A bought skate wheel, made to run free on bearings, has to be driven by its axle instead. This part locks the two together, with a clamping disc on the wheel's other side. Datum: the wheel's mid-plane; plus is to the right.

- Wheel: plastic hub with a 21.94 mm seat from 3 to 10 mm on each side, and a 19 mm bore through the land between.
- Axle: 4.99 mm, with a flat 0.5 mm deep and 4.5 mm long at +12.3 mm; it must slide out for repairs.
- Clamping disc: bears on the land at -3 mm, with three holes for M2.5 screws on a 12.5 mm circle.
- A bearing starts at +15 mm.
- Torque: 0.15 N m, in both directions; knocks of 105 N on the wheel.
- Indoor use, 300 a year.

The wheel offers no keyway, only its bearing seats, so the drive is by friction on the land between them. With two faces at about 10.2 mm radius and a friction of 0.2, 0.15 N m needs 37 N of clamping. Three M2.5 screws give far more, even after the plastic has settled.

The flange is 21.9 mm across and fills the right-hand seat, which centres the wheel. An 18.8 mm nose passes through the bore and stops at -2.6 mm. The 0.4 mm left before the disc makes sure that the screws clamp the land and not the nose. Their threads start in the nose and run 8 mm deep.

Outside the wheel, a 14 mm boss, 4.6 mm long, holds an M3 set screw on the axle's flat and stays 0.4 mm off the bearing. Turned from 6061-T6 bar, bore and flange run true, and the threads hold better than in plastic.

The part in CadQuery (millimetres):

```python
"""Coupling. Sits in a 608 seat of the rear wheel and locks it to the axle"""

import cadquery as cq

LEAD_IN = 0.3
WHEEL_W = 20
SKATE_W = 7
HUB_LAND = WHEEL_W / 2 - SKATE_W
SHAFT_SLIP_BORE = 5
SCREW_D = 2.5
PLAY = 0.4
COUPLING_D, COUPLING_NOSE_D, COUPLING_BOSS_D, COUPLING_BOSS_L, COUPLING_PCD = 21.9, 18.8, 14, 4.6, 12.5
COUPLING_SCREWS = 3
COUPLING_TAP_L = 8
COUPLING_SCREW_AT = WHEEL_W / 2 + COUPLING_BOSS_L / 2

nose = -HUB_LAND + PLAY
profile = [
    (SHAFT_SLIP_BORE / 2, nose),
    (COUPLING_NOSE_D / 2, nose),
    (COUPLING_NOSE_D / 2, HUB_LAND),
    (COUPLING_D / 2, HUB_LAND),
    (COUPLING_D / 2, WHEEL_W / 2),
    (COUPLING_BOSS_D / 2, WHEEL_W / 2),
    (COUPLING_BOSS_D / 2, WHEEL_W / 2 + COUPLING_BOSS_L),
    (SHAFT_SLIP_BORE / 2, WHEEL_W / 2 + COUPLING_BOSS_L),
]
coupling = (
    cq.Workplane("XZ")
    .polyline(profile)
    .close()
    .revolve(360, (0, 0, 0), (0, 1, 0))
    .faces("<Z or >Z")
    .edges("%CIRCLE")
    .chamfer(LEAD_IN)
    .edges(cq.selectors.RadiusNthSelector(-1))
    .chamfer(LEAD_IN)
)

taps = (
    cq.Workplane("XY", origin=(0, 0, nose))
    .polarArray(COUPLING_PCD / 2, 60, 360, COUPLING_SCREWS)
    .circle(SCREW_D / 2)
    .extrude(COUPLING_TAP_L)
)
cross_hole = cq.Workplane("YZ", origin=(0, 0, COUPLING_SCREW_AT)).circle(1.5).extrude(COUPLING_BOSS_D)

result = coupling.cut(taps).cut(cross_hole)
```
